- Swings by finger over a ledge on a hinged lid, draws the lid down onto spring contacts and keeps it there.
- Datum: the pivot, on the tray's upper face. The pivot is an M3 shoulder screw from below, with its thread pointing up.
- The lid's edge passes 6.0 mm behind the pivot. Toward the middle of the housing it slants forward by 26.6°.
- Ledge: 13 to 22 mm from the pivot along that edge, standing out 8.5 mm. Its top is level at 4 mm height for the first 2.5 mm, then falls at 15° to 2.4 mm at its tip.
- The contacts push the ledge up with about 12 N.
- Room: 42 mm from the pivot to the housing's middle, where a second latch's room begins; 17.5 mm forward to the tray's edge; the lid's top is 10.7 mm above the tray. Beside the housing, from 7.8 mm outward of the pivot, stands a clamp block, 5.5 mm higher than the tray; its front face lies 6 mm behind the pivot.
- Swing: 90° forward to open. Greased, in a cell laboratory.
- Quantity: 20 a year.

The ledge already has the ramp, so the latch needs only a flat roof to ride up it. That roof is the top of a rebate in the underside, 4.2 mm high, which leaves 0.2 mm over the ledge's level land. The rebate runs from 10 to 26 mm along the lid's edge and 9.2 mm out from it, so the whole ledge fits inside when the latch is shut.

The body is 9.7 mm thick. That leaves 5.5 mm of metal over the ledge, ample for 12 N, and the top stays 1 mm below the lid's.

The rear edge follows the lid's slant with a gap of 0.5 mm, and ends in a 5.5 mm radius about the pivot, so that it turns without touching the lid. The outer side lies 5.5 mm from the pivot too; swung open by 90°, it stands 0.5 mm in front of the clamp block. The tip reaches 31.5 mm toward the middle and gives the finger something to push.

I mill it from 6061 and anodise it black. Rebate and M3 thread are cut from the same side, which ties the roof's place to the pivot. The thread is blind, so the top stays closed and easy to wipe.

The model, in OpenSCAD:

```openscad
// Left latch.

$fn = 96;

PITCH = 0.5;  // M3
CORE = 2.5;
HOUSING_W = 100;
LID_CORNER = -23;
LID_SLOPE = 0.5;
LEDGE_H = 4;
REBATE_ENDS = [10, 26];  // the latch's room for it
REBATE_DEEP = 9.2;
REBATE_R = 3.2;
LATCH_AT = [42.5, -33.5];
LATCH_R = 5.5;
LATCH_FRONT = -50;
LATCH_TIP = 11;
LATCH_T = 9.7;
CORNER_R = 3;
LATCH_PLAY = 0.2;  // over the ledge
PIVOT_THREAD = 4.5;
eps = 0.01;

// The y of the lid's slanted front edge.
function lid_edge(x) = LID_CORNER - LID_SLOPE * (HOUSING_W / 2 - abs(x));

LID_SLANT = atan(LID_SLOPE);
PIVOT_OUT = (lid_edge(LATCH_AT[0]) - LATCH_AT[1]) * cos(LID_SLANT);

// A blind thread up from z = 0, with its core hole three pitches deeper.
module tapped(m, depth) {
    core_depth = depth + 3 * PITCH;
    rotate_extrude()
        polygon([
            [0, -eps],
            [m / 2, -eps],
            [m / 2, depth],
            [CORE / 2, depth],
            [CORE / 2, core_depth],
            [0, core_depth + 0.3 * CORE]
        ]);
}

// The pivot's round end and three smaller corners; the back runs parallel to the lid's edge.
module outline() {
    tip_x = LATCH_TIP - LATCH_AT[0] + CORNER_R;
    front_y = LATCH_FRONT - LATCH_AT[1] + CORNER_R;
    back_y = LID_SLOPE * tip_x + (LATCH_R - CORNER_R) * norm([1, LID_SLOPE]);
    hull() {
        circle(LATCH_R);
        for (p = [[tip_x, back_y], [tip_x, front_y], [LATCH_R - CORNER_R, front_y]])
            translate(p) circle(CORNER_R);
    }
}

// The rebate whose roof rides up the lid's ledge.
module rebate() {
    rotate(180 + LID_SLANT)
        translate([(REBATE_ENDS[0] + REBATE_ENDS[1]) / 2, -PIVOT_OUT, -eps])
            linear_extrude(LEDGE_H + LATCH_PLAY + eps)
                offset(r = REBATE_R)
                    square([REBATE_ENDS[1] - REBATE_ENDS[0] - 2 * REBATE_R,
                            2 * REBATE_DEEP - 2 * REBATE_R], center = true);
}

mirror([1, 0, 0])
    difference() {
        linear_extrude(LATCH_T) outline();
        rebate();
        tapped(3, PIVOT_THREAD + 1);
    }
```
